A rubber roller in a robot wheel turns on this fixed axle. The axle stands between two parallel metal fingers, and an M2 screw through fingers and axle pulls them together. The axle must keep the fingers 32 mm apart, so the roller stays free however tight the screw is.

The roller runs on two oiled bronze bushes with 3 mm bore, each 4 mm long. Their outer ends are 31.7 mm apart.

The worst load is 100 N on the roller, nearly all of it on one bush when the roller touches the floor at its end. Use is indoors, on dusty floors. Yearly need: 24,000.

The screw only has to clamp, so the axle is a sleeve round it that takes the roller's load and sets the gap. Its length is 32 mm. With the bushes spanning 31.7, the roller keeps 0.3 mm of end play.

I part it off drawn 304 tube, which needs no drilling and does not rust. The outside is then ground centreless to 2.96 mm, for a smooth running face with 0.04 mm clearance in the bushes. The bore is 2.1 mm, an easy pass for the M2 screw. The ends get 0.1 mm chamfers, which leave a ring 0.23 mm wide to bear on the fingers.

The wall is only 0.43 mm, so I check bending. A bush's middle is 2.15 mm from the nearest finger. With 100 N there, the moment is 100 × 2.15 × 29.85 / 32 = 200 N mm on a section modulus of 1.9 mm³, or 105 MPa. That is comfortable for 304.

CAD program (CadQuery, mm):

```python
"""Roller axle. A ground sleeve, clamped between two fingers by the screw through it."""

import cadquery as cq

spindle_d, spindle_bore, spindle_len = 2.96, 2.1, 32  # the length sets the gap between the fingers
c = 0.1

result = (
    cq.Workplane("XY", origin=(0, 0, -spindle_len / 2))
    .circle(spindle_d / 2)
    .circle(spindle_bore / 2)
    .extrude(spindle_len)
    .faces("<Z or >Z")
    .edges()
    .chamfer(c)
)
```
